The hollow foot of a robot arm is open underneath, and its wiring must be closed in before the foot is bolted to a flat plate.

- Opening: Ø138, in a recess of Ø156.6 that is 5 mm deep.
- Four M3 threads in the recess's floor, on a 148 mm circle, the first at 20°. Their cap screws have heads 3 mm high.
- Nothing may stand out below the foot.
- A self-adhesive cable tie mount, 19 × 19 mm, sits on the inner face, 40 mm from the centre. It holds a light cable bundle that twists by a turn each way.
- 600 a year; the foot is aluminium.

The recess is 5 mm deep and the screw heads take 3 mm, so 2 mm is left for sheet and clearance. I use 1.5 mm, which keeps the heads 0.5 mm above the plate. The load is only a cable's pull, and four screws near the rim hold a flat disc well enough without ribs or folds.

The disc is Ø156, with 0.3 mm of play all round, and its 3.4 mm holes let the screws find their threads. A laser cuts outline and holes in one go, so there is no tool to pay for. Aluminium 5052 doesn't rust and sits well with an aluminium foot. Tumbling takes off the burr, which could otherwise cut a wire, and leaves a clean face for the adhesive mount.

CAD program (OpenSCAD, mm):

```openscad
// Base cover.

$fn = 96;

cover_d = 156;
cover_sheet = 1.5;
cover_bolt_count = 4;
cover_bolt_circle = 148;
cover_bolt_start = 20;
cover_hole_r = 1.7;
eps = 0.01;

module at_bolts(count, circle_d, start) {
    for (k = [0 : count - 1])
        rotate([0, 0, start + k * 360 / count])
            translate([circle_d / 2, 0, 0])
                children();
}

module cover() {
    difference() {
        cylinder(h = cover_sheet, d = cover_d, $fn = 360);
        at_bolts(cover_bolt_count, cover_bolt_circle, cover_bolt_start)
            translate([0, 0, -eps])
                cylinder(h = cover_sheet + 2 * eps, r = cover_hole_r);
    }
}

cover();
```
